Grass must not pack into the gap where the front axle leaves the chassis. Design a flexible closure for it; one part has to serve both sides.

Datum: the point on the axle's line at the middle of the mower, x outward, z up. The chassis wall is 3 mm thick with its outer face at x = 45. Its notch is 42 to 44 mm wide, ends 25 mm above the axle's line and is open below; cover it down to at least z = -23. The belly cover, which is fitted last, has its upper edge at z = -34.

The beam passing through is 29 mm wide at its foot, at z = -5, and 28 at z = 6. From there its sides slope in to a top 15 mm wide at z = 14. Beyond x = 80 the beam carries other parts.

It rocks 10 degrees each way about the fore-and-aft axis through the datum, and can also drop 6 mm. Expect mud, sun and frost, and 120,000 pieces a year.

At x = 70 the beam moves 70 x sin 10 = 12 mm up and down, and 6 mm more when it drops. That calls for a soft folded sleeve. It is pressed in EPDM, which stands sun and frost and stretches enough to be stripped off its core.

The wall is 1.6 mm thick in the collars. On the steep flanks of the folds it is thinner, but at least 1 mm square to the surface. The large end is a collar 42.4 mm wide that reaches from 25.2 mm above the axle's line to 34.2 below. It runs from x = 40 to 47, right across the chassis wall, and presses lightly against the top of the notch and the edge of the belly cover. If it ended at z = -26, 8 mm of the notch would stay open. Its upper corners are bevelled, which leaves a small gap in each corner of the notch.

A lip on each side of the chassis wall covers these gaps and keeps the collar from being pulled out. The lips are 1.4 mm thick, reach at least 2 mm past the notch's sides and top, and are square at the corners. The wall leans inward for its draft, 1.6 mm over the height of the lips, and the groove between them leans with it. The boot slides up into the notch from below, together with the axle.

Three folds lead down to the small end, a collar 4 mm long that ends at x = 72. Its inside is about 0.7 mm a side smaller than the beam, so it grips by its own stretch. The section is symmetrical front to back, so one mould serves both sides.

The depth of the folds follows from the axle's travel. With the axle dropped and rocked down, the small end's top lies 22.6 mm further out than the large collar's and 28.2 mm lower, so the top of the folds must span 36 mm. Crests that stand only 0.6 to 0.8 mm out from the taper would give 28 mm of rubber, and pull at the collar. They stand 2.8 to 4.2 mm out, which gives 4.6 + 4.5 + 7.0 + 4.5 + 5.6 + 4.5 + 6.2 = 37 mm. With the axle rocked up, the underside must span 21.0 mm outward and 40.1 mm upward, or 45 mm. It has 8.6 + 3.8 + 11.3 + 3.8 + 9.7 + 4.1 + 8.2 = 49 mm.

The model, in FreeCAD:

```python
"""Axle boot. Folds from the notch in the chassis down to the beam.

Here z runs outward from the brief's x = 46, y is the height over the axle's line, and x runs fore and aft.
"""

import math
import FreeCAD as App
import Part
from FreeCAD import Vector

WHEEL_R = 88
BEAM_W = 14.5
BEAM_TOP = 14
STUB_FLAT = 5


def both(half):
    """A whole outline from its half at positive x."""
    return [*half, *((-p[0], *p[1:]) for p in reversed(half))]


def inset(points, by):
    """The corners of an outline whose sides have moved inward; by is one distance, or one for each corner."""
    at = [Vector(p[0], p[1], 0) for p in points]
    hand = math.copysign(1, sum(a.cross(b).z for a, b in zip(at, at[1:] + at[:1])))
    out = []
    for k, p in enumerate(points):
        u, v = (at[k] - at[k - 1]).normalize(), (at[(k + 1) % len(at)] - at[k]).normalize()
        step, radius = by[k] if isinstance(by, list) else by, p[2] if len(p) > 2 else 0
        corner = at[k] + Vector(0, 0, hand).cross(u + v) * (step / (1 + u.dot(v)))
        out.append((corner.x, corner.y, radius and max(radius - math.copysign(1, hand * u.cross(v).z) * step, 0.8)))
    return out


def sketch(points, z=0):
    """A closed outline of lines and corner arcs, z above a plane."""
    at, corners = [Vector(p[0], p[1], z) for p in points], []
    for k, p in enumerate(points):
        u, v = (at[k - 1] - at[k]).normalize(), (at[(k + 1) % len(at)] - at[k]).normalize()
        half, radius = u.getAngle(v) / 2, p[2] if len(p) > 2 else 0
        if radius:
            reach = radius / math.tan(half)
            middle = at[k] + (u + v).normalize() * (radius / math.sin(half) - radius)
            corners.append((at[k] + u * reach, middle, at[k] + v * reach))
        else:
            corners.append((at[k],))
    edges = []
    for corner, following in zip(corners, corners[1:] + corners[:1]):
        if len(corner) > 1:
            edges.append(Part.Arc(*corner).toShape())
        if (corner[-1] - following[0]).Length > 1e-6:
            edges.append(Part.LineSegment(corner[-1], following[0]).toShape())
    return Part.Wire(edges)


def ruled(sections):
    """A body through outlines at rising heights: (outline, z), ..."""
    return Part.makeLoft([sketch(points, z) for points, z in sections], True, True)


BOOT_W = 42
BOOT_TOP = 113
BOOT_FOOT = -34.2  # the belly cover's edge presses on it by 0.2
LIP_SIDE, LIP_TOP, LIP_T = 24, 27, 1.4
CHASSIS_WALL, CHASSIS_LEAN = 3, 1.6  # the wall leans inward so far between the boot's foot and the lips' top


def fold(share, swell, wall):
    top, low, half = BEAM_TOP + 1, -STUB_FLAT - 1, BEAM_W + 0.9
    top, low, half = (a + (b - a) * share for a, b in ((BOOT_TOP - WHEEL_R + 0.2, top), (BOOT_FOOT, low), (BOOT_W / 2 + 0.2, half)))
    return inset(both([(half, low, 2.4), (half, top - 8.9 + 4 * (1 - share), 3), (half - 7.5 + 3 * (1 - share), top, 3)]), wall - swell)


def lip(z):
    """A slab that leans with the chassis wall; z is the height of its inward face at the foot."""
    side = [(BOOT_FOOT, z), (LIP_TOP, z - CHASSIS_LEAN), (LIP_TOP, z - CHASSIS_LEAN + LIP_T), (BOOT_FOOT, z + LIP_T)]
    outline = Part.makePolygon([Vector(-LIP_SIDE, *p) for p in side + side[:1]])
    return Part.Face(outline).extrude(Vector(2 * LIP_SIDE, 0, 0))


steps = [(-6, 0, 0), (1, 0, 0), (4, 0.25, -1), (7, 0.3, 2.8), (10, 0.55, -1), (13, 0.6, 2.8), (16, 0.85, 0.6), (19, 0.88, 4.2), (22, 1, 0), (26, 1, 0)]
# The inside lies deeper in the folds, and 0.5 nearer the chassis, so that the steep flanks keep 1 mm of wall
inside = [(fold(share, swell, 2.2 if swell else 1.6), x - 0.5 * (x < 26)) for x, share, swell in steps]
boot = ruled([(fold(share, swell, 0), x) for x, share, swell in steps])
boot = boot.multiFuse([lip(0), lip(-CHASSIS_WALL - LIP_T)])
boot = boot.cut(ruled(inside)).removeSplitter()

result = boot
Part.show(result)
```
